This gear runs loose on a 1.47 mm spindle that itself turns with a servo's output, and it passes any downward push on the output into a fixed collar, 3.2 mm inside and 4.8 mm outside, on which it stands; the collar is open over 120° toward the neighbouring axis, to let the wheel below pass. In heights from the collar's top, an 11-tooth pinion (module 0.2, 20°, shift +0.42) drives it at 47:11 from 5.85 mm away, with full teeth from −0.4 to 0.5 mm above a wheel that ends at −0.4; it drives a 37-tooth wheel (module 0.25, 20°, shift −0.558) on that same neighbouring axis, from 0.7 to 1.9 mm, at 3.7:1, and a thrust washer lies on top at 2.1 mm. The spindle arrives only after this gear is in place, stall brings 0.030 N m, the teeth run in grease, hobs in the shop start at module 0.3, and the yearly number is 200,000.

Until the spindle comes, nothing but the collar can hold this gear upright and central. A recess 5.0 mm across and 0.2 mm deep in its underside therefore drops over the 4.8 mm collar, and its floor later takes the output's thrust.

The ratios give a 47-tooth wheel of module 0.2 and a ten-tooth pinion of module 0.25. Their teeth are below the hobs' range and lie directly against each other, so both are moulded as one piece in 42CrMo4, then hardened.

The wheel's face is 0.7 mm and keeps 0.2 mm from the wheels below and above. The pinion is shifted outward by 0.46 modules, which avoids undercut and thickens the ring under its roots to 0.30 mm round the 1.5 mm bore. That bore is reamed before hardening and runs with 0.03 mm of play.

The part in CadQuery (millimetres):

```python
"""Second gear. Z = 0 is the wheel's underside, 0.2 mm below the collar's top."""

import math
import cadquery as cq

EDGE = 0.15
DECK_TOP = 15.4
CENTRES = 5.85
PIN_X = 0.0
MOTOR_X = 5.7
BUSH_BORE = 1.5
ROOT_FILLET, TOOTH_CHAMFER = 0.38, 0.2  # in modules; at the end of a pinion, where its wheel slides into mesh
WHEEL_GAP, END_PLAY = 0.2, 0.15  # between the faces of two wheels; between a gear and the case


def involute(angle):
    return math.tan(angle) - angle


def stage(module, pinion, wheel, centres, degrees=20, shift=0.42, backlash=0.04):
    """A pinion shifted against undercut, and the wheel that meets it at that centre distance. The backlash comes off the wheel."""
    pressure = math.radians(degrees)
    working = math.acos(module * (pinion + wheel) / 2 * math.cos(pressure) / centres)
    both = (pinion + wheel) * (involute(working) - involute(pressure)) / (2 * math.tan(pressure))
    return (module, pinion, pressure, shift, 0), (module, wheel, pressure, round(both - shift, 3), backlash)


STAGES = [stage(0.2, 10, 47, MOTOR_X - PIN_X), stage(0.2, 11, 47, CENTRES), stage(0.25, 10, 37, CENTRES, shift=0.46),
          stage(0.3, 10, 29, CENTRES, degrees=25, shift=0.25, backlash=0.035)]
FIRST_FACE = 0.7
SECOND_FACE = 0.7
THIRD_FACE = 1.2
FIRST_Z = DECK_TOP + END_PLAY
SECOND_Z = FIRST_Z + FIRST_FACE + WHEEL_GAP
THIRD_Z = SECOND_Z + SECOND_FACE + WHEEL_GAP
SECOND_H = THIRD_Z + THIRD_FACE + WHEEL_GAP - SECOND_Z
COLLAR_D = 4.8
PILOT_RECESS_D, PILOT_RECESS = COLLAR_D + 0.2, 0.2  # under the second gear: it keeps the gear in place until the spindle comes


def polar(radius, degrees):
    return radius * math.cos(math.radians(degrees)), radius * math.sin(math.radians(degrees))


def tip_radius(gear):
    module, teeth, pressure, shift, thinning = gear
    return module * (teeth / 2 + 1 + shift)


def gear_plan(gear):
    """The outline of a spur gear, with a tooth on +X: involute flanks, radial under the base circle, and filleted roots."""
    module, teeth, pressure, shift, thinning = gear
    base, tip, root = module * teeth / 2 * math.cos(pressure), tip_radius(gear), module * (teeth / 2 - 1.25 + shift)
    at_base = (math.pi / 2 + 2 * shift * math.tan(pressure) - thinning / module) / teeth + involute(pressure)

    def half_tooth(radius):
        return math.degrees(at_base - involute(math.acos(min(base / radius, 1))))

    # The fillet touches the flank at the radius toe, and the root circle at the angle heel
    blend = ROOT_FILLET * module
    centre = root + blend
    toe = math.sqrt(centre ** 2 - blend ** 2)
    if toe < base:
        heel = half_tooth(base) + math.degrees(math.asin(blend / centre))
    else:
        toe, heel = math.hypot(base, math.sqrt(centre ** 2 - base ** 2) - blend), half_tooth(centre) + math.degrees(blend / base)
    start, crest, pitch = max(base, toe), half_tooth(tip), 360 / teeth
    radii = [start + (tip - start) * share for share in (0, 0.1, 0.3, 0.6, 1)]
    plan = cq.Workplane("XY").moveTo(*polar(root, -heel))
    for middle in (k * pitch for k in range(teeth)):
        plan = plan.radiusArc(polar(toe, middle - half_tooth(toe)), blend)
        if toe < base:
            plan = plan.lineTo(*polar(base, middle - half_tooth(base)))
        plan = (
            plan.spline([polar(r, middle - half_tooth(r)) for r in radii])
            .threePointArc(polar(tip, middle), polar(tip, middle + crest))
            .spline([polar(r, middle + half_tooth(r)) for r in reversed(radii)])
        )
        if toe < base:
            plan = plan.lineTo(*polar(toe, middle + half_tooth(toe)))
        plan = (
            plan.radiusArc(polar(root, middle + heel), blend)
            .threePointArc(polar(root, middle + pitch / 2), polar(root, middle + pitch - heel))
        )
    return plan.close()


def pinion_teeth(gear, height):
    """The teeth of a pinion, chamfered at the top."""
    crest = tip_radius(gear)
    cone = cq.Solid.makeCone(crest - TOOTH_CHAMFER + height, crest - TOOTH_CHAMFER, height)
    return gear_plan(gear).extrude(height).intersect(cq.Workplane(obj=cone))


wheel = STAGES[1][1]
face = SECOND_FACE
pinion = STAGES[2][0]
height = SECOND_H
bore = BUSH_BORE
recess = PILOT_RECESS

# Wheel and pinion are one metal moulding, since the smallest hob is module 0.3
gear = (
    gear_plan(wheel)
    .extrude(face)
    .union(pinion_teeth(pinion, height))
    .cut(cq.Workplane(obj=cq.Solid.makeCone(PILOT_RECESS_D / 2 + recess, PILOT_RECESS_D / 2, recess)))
)
for z, up in ((recess, -1), (height, 1)):
    gear = (
        gear.copyWorkplane(cq.Workplane(cq.Plane((0, 0, z), (1, 0, 0), (0, 0, up))))
        .pushPoints([(0, 0)])
        .cskHole(bore, bore + 2 * EDGE, 60)
    )

result = gear
```
